Wafer pods have a door with two latches, which a load port opens by turning a key in each. 240 keys a year.

Depths are from the port door's front face:
- The pod's latch takes a stem 5 mm thick and a cross head of 13 × 4 mm, from 6 to 10 mm in front of the face.
- The port door has a recess 17 mm across and 2 mm deep; behind it is a plain bush of 8 mm bore, down to 13.6 mm.
- A lever of 8 mm bore sits on the key from 13.7 to 27 mm behind the face. Its M4 set screw presses radially at 19 mm, in line with the head's 13 mm length.
- The key turns 90°. With both latches moving, the drive gives up to 4.1 N·m; if this latch jams alone, 8.3 N·m.
- Nothing but stem and head may stand out of the face. Clean room, no coating.

The pod fixes the stem at 5 mm, and that is the weak section. At 4.1 N·m it sees 16T/πd³ = 167 MPa in shear, over the roughly 140 MPa at which 303 yields. A lone jam gives 338 MPa. Either would twist it. No shape of mine can mend that, but a stronger steel can: the key must be of 17-4PH, aged to H1025. That yields at about 1000 MPa in tension, so at some 580 MPa in shear, 1.7 times what a lone jam gives.

Behind the stem the shaft is 7.96 mm, to turn freely in the bush. A collar of 16 mm lies in the recess, 0.2 mm under the face, and stops the key from being pushed back. At the rear a milled flat about 0.5 mm deep takes the set screw, so that torque does not rest on friction alone.

The body is round throughout, so it is turned from both ends; head and flat are milled. 17-4PH is bought as aged bar; it cuts more slowly than 303, but it too needs only passivating.

The model, in build123d:

```python
"""Latch key."""

from build123d import *

Y = Vector(0, 1, 0)
Z = Vector(0, 0, 1)
HERE = Location()
ORIGIN = Vector(0, 0, 0)
CUT = Mode.SUBTRACT
PILOT_PLAY = 0.04


def point(place, p=ORIGIN):
    return (place * Pos(*p)).position


def heading(place, way):
    return point(place, way) - place.position


def both(half, middle=0):
    return (middle - half, middle + half)


SHAFT_FLAT = 0.5
KEY_STEM = (5, 6)
KEY_HEAD = (4, 13, 4)
KEY_SHAFT = 8
KEY_COLLAR = 16
KEY_SINK = 2
FLUSH = 0.2
LEVER_Z = (-27, -13.7)


def outline(corners, plane):
    """A sketch through corners (u, v) or (u, v, radius)."""
    with BuildSketch(plane) as sketch:
        Polygon(*[c[:2] for c in corners], align=None)
        for u, v, *radius in corners:
            if radius and radius[0]:
                fillet(sketch.vertices().sort_by_distance((u, v, 0))[0], radius[0])
    return sketch.sketch


def prism(corners, span, axis=Z, mode=Mode.ADD, at=HERE):
    """Extrudes corners over a span of the axis; they are (x, y) along Z, (x, z) along Y and (y, z) along X."""
    plane = Plane.XY if axis == Z else Plane.XZ if axis == Y else Plane.YZ
    sketch = outline(corners, Plane(at * Pos(axis * span[0]) * plane.location))
    extrude(sketch, span[1] - span[0], dir=heading(at, axis), mode=mode)


def rect(us, vs, r=0):
    return [(us[0], vs[0], r), (us[1], vs[0], r), (us[1], vs[1], r), (us[0], vs[1], r)]


def centred(w, h, r=0):
    return rect(both(w / 2), both(h / 2), r)


def block(xs, ys, zs, mode=Mode.ADD):
    prism(rect(xs, ys), zs, mode=mode)


def rods(points, way, d, length, mode=Mode.ADD):
    with Locations(*[Plane(p, z_dir=way).location for p in points]):
        Cylinder(d / 2, length, align=(Align.CENTER, Align.CENTER, Align.MIN), mode=mode)


def disc(d, span, mode=Mode.ADD):
    rods([Z * span[0]], Z, d, span[1] - span[0], mode)


(stem, neck), (w, h, t) = KEY_STEM, KEY_HEAD
with BuildPart() as key:
    disc(KEY_SHAFT - PILOT_PLAY, (LEVER_Z[0], -1))
    disc(KEY_COLLAR, (0.1 - KEY_SINK, -FLUSH))
    disc(stem, (-1, neck))
    prism(centred(w, h, 1), (neck, neck + t))
    block(both(KEY_SHAFT), (-KEY_SHAFT, SHAFT_FLAT - KEY_SHAFT / 2), (LEVER_Z[0], LEVER_Z[1] - 1), CUT)

result = key.part
```
